Upper plate of a fruit-picking tool, bolted under a robot's flange. Origin on the flange axis, x toward the fruit, mm.

- Flange: four M6 on a 50 circle at 45°; Ø6 pin (25, 0); Ø20 centring plug (0, 0)
- Finger pins, Ø6: (128, ±18)
- Servo from below: body 40.4 x 20 centred on (85.9, 28.5), four M4 on 49.5 x 10
- Cutter on top: M4 (128, 39), (139, 28); Ø4 dowels (127, 28), (139, 40), 5 deep, 3 kN each if jammed
- Posts below, M3: (49, 43), (59, 43), (124, -43), (134, -43), (-4, -26), (6, -26)
- Camera, 2.9 mm tapping screws from below: (45.5, ±12)
- Cable ties, M3: (34, 11), (34, 29), (35, -25), (53, -25)
- Guard: M3 into the front edge at x = 145, y = ±10

All pins are held in this plate. Wet, with sap. 50 a year.

All the neighbours but the guard sit on two parallel faces, so a flat plate will do: 6061, cut by laser, then drilled, tapped and anodised.

I make it 6.35 mm thick. The guard's M3 threads in the front edge then keep 1.7 mm of metal above and below. A jammed cutter presses about 3 kN on a 4 mm dowel over about 4.7 mm of depth, 160 MPa on average, which the alloy bears.

The outline follows the holes: about 67 mm wide at the flange, 96 mm at the front where posts, fingers and cutter sit. Its corners are rounded to 4 mm so that leaves slide off. A 41.4 x 21 mm window lets the servo's body through while its ears screw up from below.

Pin holes are 0.02 mm under size for a press fit. Those for fingers and cutter are reamed clamped together with the pieces that share their pins, so these stay a set. The post screws are countersunk, which keeps the top clear.

The part in CadQuery (millimetres):

```python
"""Tool top plate."""

import cadquery as cq

CLEAR = {2: 2.4, 2.5: 2.9, 3: 3.4, 4: 4.5, 5: 5.5, 6: 6.6, 8: 9}
SUNK_HEAD = 2.24  # ISO 10642: head over thread diameter
SUNK_BELOW = 0.3
DOWEL_D, DOWEL_TIGHT = 6, 0.02  # its holes are reamed so much under size
FLANGE_PCD = 50  # ISO 9409-1-50-4-M6
TIE_MOUNT_LENGTH, TIE_MOUNT_BRIDGE = 26, 10
TOOL_FRONT, TOOL_PLATE, TOOL_CORNER = 145, 6.35, 4
TOP_OUTLINE = ((-34, -22), (-18, -33), (84, -33), (98, -48), (138, -48), (TOOL_FRONT, -38), (TOOL_FRONT, 48), (40, 48), (20, 34), (-20, 34), (-34, 20))
FRAME_POST_Y, FRAME_POST_SCREWS, FRAME_POST_THREAD = 43, 10, 7
FRAME_POSTS = ((54, FRAME_POST_Y), (129, -FRAME_POST_Y))
CABLE_POST_AT = (1, -26)
TOOL_PILOT = 20
FINGER_MODULE = 3
FINGER_TEETH = 12  # of a whole wheel
FINGER_X, FINGER_Y = 128, FINGER_MODULE * FINGER_TEETH / 2
SERVO_LENGTH, SERVO_WIDTH, SERVO_HOLES, SERVO_MIDDLE = 40.4, 20, (49.5, 10), -10.1
SHIELD_SCREW_PITCH = 20  # the guard on the front edge
CUTTER_AT = (96, 28.5)
FORK_SCREWS = [(128, 39), (139, 28)]
FORK_DOWEL_D, FORK_DOWEL_LEAD_IN = 4, 4.6
FORK_DOWEL_SPOTS = [(127, 28), (139, 40)]
CAMERA_X, CAMERA_BACK = 49, 7
BRACKET_SCREWS = [(CAMERA_X - CAMERA_BACK / 2, y) for y in (-12, 12)]
ROOF_TIES = (((34, 20), (0, 1)), ((44, -25), (1, 0)))  # of the cameras' leads, under the top plate: middle, direction


def tie_screw_places(at, along):
    reach = (TIE_MOUNT_LENGTH + TIE_MOUNT_BRIDGE) / 4
    return [(at[0] + side * reach * along[0], at[1] + side * reach * along[1]) for side in (1, -1)]


def grid(x, y, pitch):
    return [(x + a * pitch[0] / 2, y + b * pitch[1] / 2) for a in (-1, 1) for b in (-1, 1)]


POST_SCREWS = [(x + side * FRAME_POST_SCREWS / 2, y) for x, y in (*FRAME_POSTS, CABLE_POST_AT) for side in (-1, 1)]
SHIELD_SCREWS = [(side * SHIELD_SCREW_PITCH / 2, 0) for side in (1, -1)]
FINGER_PINS = [(FINGER_X, side * FINGER_Y) for side in (1, -1)]
CUTTER_EARS = grid(CUTTER_AT[0] + SERVO_MIDDLE, CUTTER_AT[1], SERVO_HOLES)

servo_opening = (
    cq.Workplane("XY")
    .center(CUTTER_AT[0] + SERVO_MIDDLE, CUTTER_AT[1])
    .rect(SERVO_LENGTH + 1, SERVO_WIDTH + 1)
    .extrude(TOOL_PLATE)
    .edges("|Z")
    .fillet(2)
)
shield_holes = (
    cq.Workplane("YZ", origin=(TOOL_FRONT, 0, TOOL_PLATE / 2))
    .pushPoints(SHIELD_SCREWS)
    .circle(3 / 2)
    .extrude(-FRAME_POST_THREAD)
)

plate = (
    cq.Workplane("XY")
    .polyline(TOP_OUTLINE)
    .close()
    .extrude(TOOL_PLATE)
    .edges("|Z")
    .fillet(TOOL_CORNER)
    .cut(servo_opening)
    .faces(">Z")
    .workplane(origin=(0, 0, 0))
    .pushPoints([(0, 0)])
    .hole(TOOL_PILOT)
    .polarArray(FLANGE_PCD / 2, 45, 360, 4)
    .hole(CLEAR[6])
    .pushPoints([(FLANGE_PCD / 2, 0), *FINGER_PINS])
    .hole(DOWEL_D - DOWEL_TIGHT)
    .pushPoints(BRACKET_SCREWS)
    .hole(CLEAR[3])
    .pushPoints(CUTTER_EARS + FORK_SCREWS)
    .hole(4)
    .pushPoints(FORK_DOWEL_SPOTS)
    .cskHole(FORK_DOWEL_D - DOWEL_TIGHT, FORK_DOWEL_LEAD_IN, 90)
    .pushPoints([place for at, along in ROOF_TIES for place in tie_screw_places(at, along)])
    .hole(3)
    .pushPoints(POST_SCREWS)
    .cskHole(CLEAR[3], SUNK_HEAD * 3 + 2 * SUNK_BELOW, 90)
    .cut(shield_holes)
)

result = plate
```
